- Holds the live ends of a 27 kV pole-top disconnect switch clear of its earthed mounting arm. 30,000 a year.
- Datum: its own axis and middle, z up, x toward the blade.
- The mounting arm, 20 mm round, enters from behind at z = 7. Its 26 × 14 mm end reaches x = 10.
- Two 16 mm steel arms leave toward the blade at z = 208 and −194, widening to 31 mm between x = 19 and 38. Each has a 23 × 11 mm leg on the axis, reaching 62 mm inward.
- A jig fixes all three, whatever this part's own scatter. Allow at least 2 mm round them.
- Creepage from either end to the mounting arm: 430 mm. Impulse: 150 kV.
- Stick pull 250 N; a dropped blade strikes the lower fitting with about 2 kN.
- At most 5.5 kg.
- Sun, ice, salt and dirt, −40 to +40 °C, 30 years.

Thirty years of sun and leakage current decide the material. Rubber sheds would be lighter but their surface ages. Porcelain doesn't, and about 2 litres at 2.4 kg/l comes to 5 kg, within the limit. It is turned and bored green, glazed and fired.

- **Sheds:** eight on each side, 110 mm across on a 52 mm core. At the shorter end, 14 flanks of 29 mm plus two part flanks of 24 and 14.5 mm give 444 mm, before counting tips and roots.
- **Cavities:** 28 mm bores at the ends and a 32 mm bore from behind leave 2.5 to 3 mm for cement beside the steel. 115 mm of solid porcelain separates them. Cement doesn't hold for 30 years on smooth glaze, so the bores' walls get a coat of porcelain sand, fired on with the glaze. Grains up to 0.5 mm still leave 2 mm beside the legs.
- **Firing scatter:** each end bore runs 8 mm past its leg, and the notch floor lies 8 mm under the arm. With 2 mm kept for cement, about 6 mm is left for scatter.
- **Notches:** 29 mm wide at the top and 35 mm at the thicker lower end, where the arm has already widened before it leaves.

The model, in CadQuery:

```python
"""Insulator."""

import math

import cadquery as cq

TOP_SEAT, LOW_SEAT = 216, -202  # set by the cementing jig, whatever the porcelain's scatter
SHED_D, SHED_PITCH, SHED_FIRST, SHEDS, SHED_TIP, SHED_ROOT = 110, 17.5, 48, 8, 6.5, 11
BAND_D, BAND_L, NECK_D = 81, 60, 62
TOP_D, TOP_END, TOP_NOTCH, LOW_D, LOW_END, LOW_NOTCH = 70, 218, 29, 79, -213, 35
CORE_D = 52
CAVITY_D, CENTRE_D, CENTRE_FLOOR = 28, 32, 14  # before the fired-on sand, whose grains are not drawn
CAVITY_FLOOR, NOTCH_FLOOR = 70, 16  # each end has about 6 of room either way for the porcelain's scatter
ROD_D = 16
TOP_ROD, LOW_ROD = TOP_SEAT - ROD_D / 2, LOW_SEAT + ROD_D / 2
ARM_Z = 7


def half(end_d, end):
    rows = [(BAND_D / 2, BAND_L / 2, 6), (NECK_D / 2, BAND_L / 2 + 3, 3)]
    for k in range(SHEDS):
        z = SHED_FIRST + k * SHED_PITCH
        rows += [((CORE_D if k else NECK_D) / 2, z - SHED_ROOT / 2, 3), (SHED_D / 2, z - SHED_TIP / 2, 3.3), (SHED_D / 2, z + SHED_TIP / 2, 3.3)]
        rows += [(CORE_D / 2, z + SHED_ROOT / 2, 3) if k < SHEDS - 1 else (end_d / 2 + 1, z + SHED_ROOT / 2, 4)]
    return rows + [(end_d / 2, end, 7)]


rows = [(r, -z, edge) for r, z, edge in reversed(half(LOW_D, -LOW_END))] + half(TOP_D, TOP_END)
points = [cq.Vector(0, LOW_END), *[cq.Vector(r, z) for r, z, _ in rows], cq.Vector(0, TOP_END)]

profile = cq.Workplane("YZ").moveTo(0, LOW_END)
for before, corner, after, (*_, edge) in zip(points, points[1:], points[2:], rows):
    # Round each corner with an arc tangent to both of its lines
    u, v = (before - corner).normalized(), (after - corner).normalized()
    angle = u.getAngle(v) / 2
    reach = edge / math.tan(angle)
    start, end = corner + u * reach, corner + v * reach
    middle = corner + (u + v).normalized() * (edge / math.sin(angle) - edge)
    profile = profile.lineTo(start.x, start.y).threePointArc((middle.x, middle.y), (end.x, end.y))
part = profile.lineTo(0, TOP_END).close().revolve(360, (0, 0), (0, 1))

for z, out, width in ((TOP_ROD, 1, TOP_NOTCH), (LOW_ROD, -1, LOW_NOTCH)):
    # Notch by which the insert leaves, and its cavity
    notch = (
        cq.Workplane("XY")
        .box(2 * SHED_D, width, 2 * SHED_D)
        .edges()
        .fillet(width / 2 - 0.5)
        .translate((SHED_D - width / 2, 0, z + out * (SHED_D - NOTCH_FLOOR)))
    )
    # The notch's rim lies on the skins of both the porcelain and the notch
    skins = [part.shells().val(), notch.shells().val()]
    part = (
        part.cut(notch)
        .edges()
        .filter(
            lambda e: all(
                cq.Vertex.makeVertex(*e.positionAt(0.5).toTuple()).distance(skin) < 0.01
                for skin in skins
            )
        )
        .fillet(2)
    )
    cavity = (
        cq.Workplane("XY", origin=(0, 0, z - out * CAVITY_FLOOR))
        .circle(CAVITY_D / 2)
        .extrude(out * 2 * CAVITY_FLOOR)
    )
    part = part.cut(cavity)

centre = (
    cq.Workplane("YZ", origin=(CENTRE_FLOOR, 0, ARM_Z))
    .circle(CENTRE_D / 2)
    .extrude(-BAND_D)
)
result = part.cut(centre)
```
